Tall pallets of bottles can lean back over a forklift's fork shanks. Each of the four forks gets an upright post that stops them, so we need 480 posts a year.

The post slips over a solid steel foot on the shank's top: 43 mm square and 96 mm high. Two M8 screws enter the foot from behind, 25 and 75 mm above the shank, and draw the post's rear wall against it.

The post must reach at least 1,000 mm above the shank. Take 350 N pushing back at 850 mm, from a top layer that slips when the mast tilts. Loads also slide up and down along the post, so its upper end must not offer them an edge. A plug closes the end. It is knocked now and then, and should be easy to see and to change.

A square tube fits over the square foot and cannot turn. I choose 50 x 50 x 3 mm in S235: 44 mm inside, so it slips on with 1 mm of play, which the screws then take up.

The push bends it most at the upper screw hole: 350 N x 775 mm = 271 N m, or about 39 MPa in the tube less the hole. It will dent before it breaks, and two screws release it.

The post is straight for 990 mm. It then bends back by 7° on a radius of 600 mm and ends 1,192 mm above the shank. The tip lies 20 mm behind the straight part, so a load sliding past meets a smooth face. So wide a radius does not wrinkle the wall.

The two 9 mm holes go through the rear wall only and leave the load's side plain. Powder coating gives it a colour that shows.

The part in FreeCAD (millimetres):

```python
"""Backrest."""

import FreeCAD as App
import Part
from FreeCAD import Vector

BACK = Vector(-1, 0, 0)
CLEAR = {3: 3.4, 4: 4.5, 5: 5.5, 6: 6.6, 8: 9, 10: 11, 12: 13.5, 16: 17.5, 20: 22, 24: 26}
BACKREST, BACKREST_STRAIGHT, BACKREST_BEND, BACKREST_END = (50, 50, 3), 990, (7, 600), 130
BACKREST_SCREW_ZS = (25, 75)


def rod(d, at, way, length):
    return Part.makeCylinder(d / 2, length, at, way)


def rounded_rectangle(w, h, r):
    x, y = w / 2 - r, h / 2 - r
    up = Vector(0, 0, 1)
    return Part.Face(Part.Wire([
        Part.makeCircle(r, Vector(x, y, 0), up, 0, 90),
        Part.makeLine(Vector(x, h / 2, 0), Vector(-x, h / 2, 0)),
        Part.makeCircle(r, Vector(-x, y, 0), up, 90, 180),
        Part.makeLine(Vector(-w / 2, y, 0), Vector(-w / 2, -y, 0)),
        Part.makeCircle(r, Vector(-x, -y, 0), up, 180, 270),
        Part.makeLine(Vector(-x, -h / 2, 0), Vector(x, -h / 2, 0)),
        Part.makeCircle(r, Vector(x, -y, 0), up, 270, 360),
        Part.makeLine(Vector(w / 2, -y, 0), Vector(w / 2, y, 0)),
    ]))


def box_section(w, h, wall):
    outer = rounded_rectangle(w, h, 1.5 * wall)
    inner = rounded_rectangle(w - 2 * wall, h - 2 * wall, 0.5 * wall)
    return outer.cut(inner).Faces[0]


angle, r = BACKREST_BEND
section = box_section(*BACKREST)
bend_section = section.translated(Vector(0, 0, BACKREST_STRAIGHT))
bend_center = Vector(-r, 0, BACKREST_STRAIGHT)
bend_axis = Vector(0, -1, 0)

straight = section.extrude(Vector(0, 0, BACKREST_STRAIGHT))
bend = bend_section.revolve(bend_center, bend_axis, angle)
end = bend_section.extrude(Vector(0, 0, BACKREST_END)).rotated(bend_center, bend_axis, angle)

part = straight.multiFuse([bend, end]).removeSplitter()
for z in BACKREST_SCREW_ZS:
    part = part.cut(rod(CLEAR[8], Vector(0, 0, z), BACK, BACKREST[0]))

result = part
Part.show(result)
```
